- Ties a stretcher's bed sheet to a cross tube, so that the sheet stays in place yet the tube can turn as the frame folds.
- The tube is 22 mm in diameter and touches the sheet's underside.
- Measured from the tube's middle, M5 bolts may pass through it at ±200 mm. Their nuts, about 9 mm across, sit underneath.
- The tube is pushed in from one end once the bed is made up.
- Load: up to 2.4 kN along the sheet.
- Wet, muddy and often washed.
- 300 a year.

A band of cloth that passes under the tube and is sewn to the sheet on both sides makes a plain bearing without hardware. It is of the coated fabric used for beds, 1 mm thick and cut hot so that it does not fray.

The band follows the tube with 0.2 mm of room. The tube can be pushed through after sewing, and turns while the frame folds.

At 370 mm long it ends 15 mm short of the bolts' centres, and so clears their nuts. The length spreads the pull. The cloth turns down from the sheet and so peels the lap: the row of stitches next to the tube takes nearly all the load, and a second row is its reserve. Pulled taut, the cloth slants at about 45° to the sheet; if one side took all of the pull, that first row would carry 2,400 / (370 × cos 45°) = 9.2 N/mm. Polyester thread that breaks at 90 N, in 3 mm stitches, holds about 90 / 3 = 30 N/mm.

Each side ends in a 25 mm flat lap, wide enough for those two rows. The cloth leaves the tube at 75°, which keeps the laps close to it.

The model, in CadQuery:

```python
"""Bed sleeve. Both laps are stitched to the sheet, whose pull thus reaches the tube over its width; the tube turns in it as the frame folds.

The origin is at the middle of the first lap's free edge, on its underside; the tube lies along y, with its middle at x = 44.1, z = -10."""

import math
import cadquery as cq

SLIP = 0.2  # room between tube and cloth
TUBE_D = 22
BED_T = 1
HEM_R = 5
SLEEVE_L, SLEEVE_ANGLE, SLEEVE_LAP = 370, 75, 25  # length along the tube, slope of the sides in degrees, width of each lap


def polar(r, degrees):
    return cq.Vector(r * math.cos(math.radians(degrees)), r * math.sin(math.radians(degrees)))


def strip(plane, start, heading, steps, t):
    """Edge view of a sheet that lies to the left of a path. A step is a length, or (angle to the left, inner radius)."""
    p, a = cq.Vector(*start), heading
    section = cq.Workplane(plane).moveTo(p.x, p.y)
    back = []  # the sheet's left face, drawn on the way back
    for step in steps:
        if isinstance(step, tuple):
            turn, r = step[0], step[1] + t if step[0] > 0 else -step[1]
            centre = p + polar(r, a + 90)
            middle, end = [centre + polar(r, a - 90 + turn * f) for f in (0.5, 1)]
            section = section.threePointArc(middle, end)
            back.append([centre + polar(r - t, a - 90 + turn * f) for f in (0.5, 0)])
            a += turn
            p = end
        else:
            back.append([p + polar(t, a + 90)])
            p = p + polar(step, a)
            section = section.lineTo(p.x, p.y)
    q = p + polar(t, a + 90)
    section = section.lineTo(q.x, q.y)
    for points in reversed(back):
        if len(points) == 2:
            section = section.threePointArc(*points)
        else:
            section = section.lineTo(points[0].x, points[0].y)
    return section.close()


def ramp(height, angle, radii):
    """The straight between two bends of that angle which gains that height; radii: the sum of theirs, on one face."""
    return (height - radii * (1 - math.cos(math.radians(angle)))) / math.sin(math.radians(angle))


SLEEVE_RADII = HEM_R + BED_T + TUBE_D / 2 + SLIP
SLEEVE_SIDE = ramp(TUBE_D + SLIP, SLEEVE_ANGLE, SLEEVE_RADII)
SLEEVE_PATH = [SLEEVE_LAP, (-SLEEVE_ANGLE, HEM_R), SLEEVE_SIDE, (2 * SLEEVE_ANGLE, TUBE_D / 2 + SLIP), SLEEVE_SIDE, (-SLEEVE_ANGLE, HEM_R), SLEEVE_LAP]

result = strip("XZ", (0, 0), 0, SLEEVE_PATH, BED_T).extrude(SLEEVE_L / 2, both=True)
```
